The lower eye of a snowmobile shock needs a quiet, slightly yielding bearing. Measure from the eye's mid-plane.

The eye is a steel tube with a 19 mm bore and 25 mm outside, its faces at ±10.5 mm. Through it runs a steel sleeve, 14 mm outside, its ends at ±13 mm. A bolt clamps the sleeve between two bracket cheeks, which touch its ends. The eye swings on the sleeve as the suspension moves, and must never rub on the cheeks.

Peak load is 4 kN across the sleeve. Temperature runs from -40 to 80 °C, with water and snow about. It has to go in without tools that could mark the painted eye. We build 20,000 shocks a year.

Two equal halves, pushed in from either side, let each have a lip that a one-piece bush couldn't pull through the bore. They are injection moulded in polyurethane of 55 Shore D, greased, and parted under the lip.

Each spigot is 19.15 mm in the 19 mm eye and its bore 13.85 mm on the 14 mm sleeve, so it is gripped on both sides. It reaches 9.5 mm in, which leaves 2 mm between the halves. Polyurethane hardly changes its volume, so a wall squeezed from 2.65 to 2.5 mm grows up to 6% longer, 0.6 mm a half. With only 0.5 mm between them, the halves could meet and hold the lips off the eye. The squeeze takes up to 1.1 mm of the 2 mm. Warming from 20 to 80 °C takes about 0.5 mm more, since between steel walls the polyurethane's whole 2.7% of swelling goes lengthwise. Peak pressure is 4,000 / (14 × 19) = 15 MPa.

The lip is 23 mm across and 2 mm thick. Over both lips the bushes measure 25 mm against the sleeve's 26, so the bolt clamps steel and the lips keep the eye off the cheeks. A shallow dish surrounds the bore on the outer face.

The part in CadQuery (millimetres):

```python
"""Body bush. The lip stands on z = 0, the eye's face, 10.5 mm out from its mid-plane. The spigot points down and stops 1 mm short of that plane, which leaves it room to lengthen."""

import cadquery as cq

EYE_BORE = 19
BODY_EYE_W = 21
SHORT_SLEEVE_D = 14
LIP_D, LIP_T, RECESS_D, RECESS_H = 23, 2, 17, 1
BUSH_GRIP = 0.15
BUSH_GAP = 1
EDGE = 0.5
FINE_EDGE = 0.3

bore, spigot, tip = (SHORT_SLEEVE_D - BUSH_GRIP) / 2, (EYE_BORE + BUSH_GRIP) / 2, BUSH_GAP - BODY_EYE_W / 2
result = (
    cq.Workplane("XZ")
    .polyline([
        (bore, tip + FINE_EDGE), (bore + FINE_EDGE, tip), (spigot - FINE_EDGE, tip), (spigot, tip + FINE_EDGE), (spigot, 0), (LIP_D / 2, 0),
        (LIP_D / 2, LIP_T), (RECESS_D / 2, LIP_T), (bore + EDGE, LIP_T - RECESS_H), (bore, LIP_T - RECESS_H),
    ])
    .close()
    .revolve(360, (0, 0, 0), (0, 1, 0))
    .faces(">Z")
    .edges(cq.selectors.RadiusNthSelector(-1))
    .fillet(1)
)
```
